Design the level platform at the tip of a crane robot's boom; it carries the hoist. Datum: x = 0 at the boom's tip axis, negative toward the robot, y = 0 in the middle.

- Support: bars at y = ±182, with M3 screws coming up from below at x = -45 and -105.
- Hoist tube: 27 mm, upright through (-65, 0). Its clamp stands on top, held by M3 screws from below at x = -53 and -77, y = -12.
- Two 4 mm guide rods rise through x = -34 and -96, y = 0.
- Cable grommet: 18 mm hole at (-65, 45).
- Stop button: 16 mm body at (-48, 66), with a 1.8 mm key 8.6 mm further out in y. Its nut goes on from below.

Hoist and load weigh about 20 N. The platform rides on a boom, so every gram counts. Ten a year.

The load is modest but the span is 364 mm, so I want depth at the edges and little metal between. I mill the deck from 6061-T6, 376 x 116 x 5 mm. Four pockets from below leave a 1.3 mm skin and 6 mm rims, and take out about 280 g of some 590 g. At the inner pocket edge the moment is 10 N x 162 mm = 1.6 N m, which gives about 21 MPa in the rims.

The middle strip stays 5 mm thick under the hoist clamp. So do the outer margins, where four M3 threads take the screws from the support bars.

The tube passes a 27.5 mm hole and the guide rods 7 mm holes, so neither rubs. The 18 mm grommet hole and the 16.2 mm button hole lie in the thin skin, with the button's nut in the pocket below. A 2 mm hole takes its key. Two 12 mm wide slots run 38 mm in from the rear edge. One clamping from below cuts pockets and holes.

CAD program (CadQuery, mm):

```python
"""Right platform."""

import cadquery as cq

CLEAR_M3 = 3.4
LEG_Y = 140
TOP_T = 2.5
TOP_GAP = 7
TOP_W = TOP_GAP + 2 * TOP_T
BOSS_OUT = 38.5
LINK_Y = LEG_Y + BOSS_OUT + TOP_GAP / 2
DECK = (4, 120)  # the platform's edges, back from the tip
HOIST_BACK = 65
DECK_T, DECK_R, DECK_SLOT = 5, 12, (90, 38, 12)  # slot: y, length, width
DECK_POCKET, DECK_RIM, DECK_LEAD = 3.7, 6, (0, 45, 18)  # pockets below, and a hole that passes a 5-way JST PH plug
DECK_BAYS = [(20, 80), (100, 174)]
STOP_AT = (17, 66)  # a stop button, beside the hoist's tube and measured from it
STOP_D = 16
STOP_KEY = (2, 8.6)
BAR_BACK = 75
BAR_UP = 30
TUBE_D = 27
GUIDE_X = 31
GUIDE_WAY = 7
COLLAR_HOLE = 12


def deck_spot(x, y):
    """A place that is measured from the hoist, in the platform's own frame: there the tip lies at x = 0."""
    return (x - HOIST_BACK, y)


front, back = DECK
middle = -(front + back) / 2

deck = (
    cq.Workplane("XY")
    .moveTo(middle, 0)
    .rect(back - front, 2 * LINK_Y + TOP_W)
    .extrude(DECK_T)
    .edges("|Z")
    .fillet(DECK_R)
)

y, length, width = DECK_SLOT
deck = deck.pushPoints([(-back, -y), (-back, y)]).slot2D(2 * length, width).cutThruAll()

for a, b in DECK_BAYS:
    bays = (
        cq.Workplane("XY")
        .pushPoints([(middle, -(a + b) / 2), (middle, (a + b) / 2)])
        .rect(back - front - 2 * DECK_RIM, b - a)
        .extrude(DECK_POCKET)
        .edges("|Z")
        .fillet(8)
    )
    deck = deck.cut(bays)

# Tapped holes, drilled ones, and milled ones with their diameters.
taps = [(dx - BAR_BACK, y) for dx in (-BAR_UP, BAR_UP) for y in (-LINK_Y, LINK_Y)]
drilled = [deck_spot(x, -COLLAR_HOLE) for x in (-COLLAR_HOLE, COLLAR_HOLE)]
milled = [
    (0, 0, TUBE_D + 0.5),
    (-GUIDE_X, 0, GUIDE_WAY),
    (GUIDE_X, 0, GUIDE_WAY),
    DECK_LEAD,
    (*STOP_AT, STOP_D + 0.2),
    (STOP_AT[0], STOP_AT[1] + STOP_KEY[1], STOP_KEY[0]),
]

deck = deck.pushPoints(taps).circle(3 / 2).cutThruAll()
deck = deck.pushPoints(drilled).circle(CLEAR_M3 / 2).cutThruAll()
for x, y, d in milled:
    deck = deck.pushPoints([deck_spot(x, y)]).circle(d / 2).cutThruAll()

result = deck
```
